A snow plough's lifting actuator hangs by its upper eye from a pair of these lugs, one on each side of the eye, which is 20 mm wide. Take the eye's 6 mm pin as datum. The lug is carried by a 25 mm square steel cross tube of the welded frame, centred 94 mm behind the pin and 89.5 mm below it. An electrical box stands on that tube: its front reaches to 49 mm behind the pin, from 76 to 20 mm below it, and must stay clear. So must the actuator's gear housing, which is 44 mm wide and doesn't fit between the lugs: it begins 14 mm below the pin, measured along the actuator, and reaches 22 mm behind the actuator's axis. The actuator pulls down with 1,200 N, shared by the two lugs, and leans 4 to 9° forward. Snow and salt reach the place. Forty are needed a year.

The pin hangs well forward of the tube with a box in between, so the lug has to go round the box. I cut it from 3 mm S235 by laser, tumble it and weld it to the tube; it is coated with the frame.

It grips the tube from below and in front, runs forward 40 mm deep, then rises as a 22 mm wide upright, a little over 3 mm clear of the box. The head's lower edge rises forward by 6°, about square to the leaning actuator. At 4° of lean, where the gear housing comes closest, the head clears it by 1.7 mm and the upright by 3 mm. The upright's foot is the weakest place. There, 600 N at 9° makes about 28 N m on a section modulus of 242 mm³. With the direct pull that is some 125 MPa, about half of yield. The inner corner there has a radius of 4 mm, the outer one below it 30 mm.

The hole is 6.3 mm, which leaves room for coating. It bears 600 N on 6 × 3 mm, or 33 MPa.

CAD program (CadQuery, mm):

```python
"""Actuator lug."""

import cadquery as cq

PLATE = 3
CROSS, CROSS_X, KEEL_TOP = 25, (262, 400), 333
RAM_TOP = (494, 435)
RAM_HOLE = 6.3


def datum(point, t):
    """Sketch plane of a plate that is drawn in the robot's side view, with its origin at that point."""
    return cq.Plane(origin=(-point[0], -point[1], -t / 2))


def plate(corners, point, t):
    """A polygonal plate; a third number at a corner is its radius."""
    body = cq.Workplane(datum(point, t)).polyline([c[:2] for c in corners]).close().extrude(t)
    for c in corners:
        if len(c) > 2:
            corner = (c[0] - point[0], c[1] - point[1], 0)
            body = body.edges("|Z").edges(cq.selectors.NearestToPointSelector(corner)).fillet(c[2])
    return body


x, z = RAM_TOP
back, front, top = CROSS_X[1] - CROSS / 2, CROSS_X[1] + CROSS / 2, KEEL_TOP + CROSS - 3
lug = plate(
    [(back, KEEL_TOP), (back, KEEL_TOP - 18, 6), (x - 24, KEEL_TOP - 18, 30), (x - 24, z - 14, 4),
     (x + 12, z - 10, 9), (x + 12, z + 12, 11), (x - 46, z + 12, 20),
     (x - 46, top, 4), (front, top), (front, KEEL_TOP)],
    RAM_TOP,
    PLATE,
)
lug = lug.faces(">Z").workplane(origin=(0, 0, 0)).hole(RAM_HOLE)

result = lug
```
